- A beam under the deck of an indoor robot. Two of them tie the deck, a sensor pedestal and the neck to the chassis.
- Datum: the beam's middle; y runs to the rear, z = 0 is its underside.
- It rests on two 20 x 20 mm uprights at y = -190 and y = 150, each with an angle bracket that needs an M5 thread from below, at y = -161 and y = 121.
- The deck's frame lies on it at z = 20, with a band 20 mm wide. M5 screws come down at y = -176.5, -119.5, -50, 18 and 205.
- The first two hold a neck post. A push on the robot's head puts 6.2 N m into that pair.
- Other parts begin at y = -240 and y = 240.
- The workshop has a saw and a pillar drill. Volume: 10 a year.

Seven threads on two faces, in line with holes in other parts, would mean careful marking and tapping in a plain tube. I use 20 x 20 mm slot profile in 6063-T6 instead. Sprung M5 nuts slide in from the end and settle where the deck frame's holes want them, so the only work is two saw cuts.

The 20 mm height fills the space between uprights and frame. A length of 460 mm reaches 25 mm past the last screw and stays 10 mm clear of the parts at each end.

The neck post decides the load on the slot. Its screws are 57 mm apart, so one nut is pulled with 6.2/0.057 = 109 N. Each 1.6 mm lip takes half of that about 1.5 mm from its root. Over a 16 mm nut this gives 54 x 1.5/(16 x 1.6²/6) = 12 MPa, which is little for this alloy.

The model, in build123d:

```python
"""Crossbar, drawn about its centre: here z runs along it to the front and y points up, so its underside is at y = -10."""

from build123d import *

PROFILE = 20
PROFILE_LIP = 1.6
PROFILE_CORE = 4.2
PROFILE_SLOT, PROFILE_ROOM, PROFILE_FLOOR = 6, (5.5, 6.6), (2.7, 3.8)  # the slot's mouth, and two corners behind it
RAIL_L = 460


def both_sides(half):
    """A run of points, continued by its mirror image in x."""
    return [*half, *((-x, y) for x, y in reversed(half))]


def profile_section():
    with BuildSketch() as section:
        RectangleRounded(PROFILE, PROFILE, 1)
        lip, mouth = PROFILE / 2 - PROFILE_LIP, PROFILE_SLOT / 2
        with PolarLocations(0, 4):
            Polygon(both_sides([PROFILE_FLOOR, PROFILE_ROOM, (PROFILE_ROOM[0], lip), (mouth, lip), (mouth, PROFILE / 2)]), align=None, mode=Mode.SUBTRACT)
        Circle(PROFILE_CORE / 2, mode=Mode.SUBTRACT)
    return section.sketch


with BuildPart() as bar:
    extrude(profile_section(), RAIL_L / 2, both=True)

result = bar.part
```
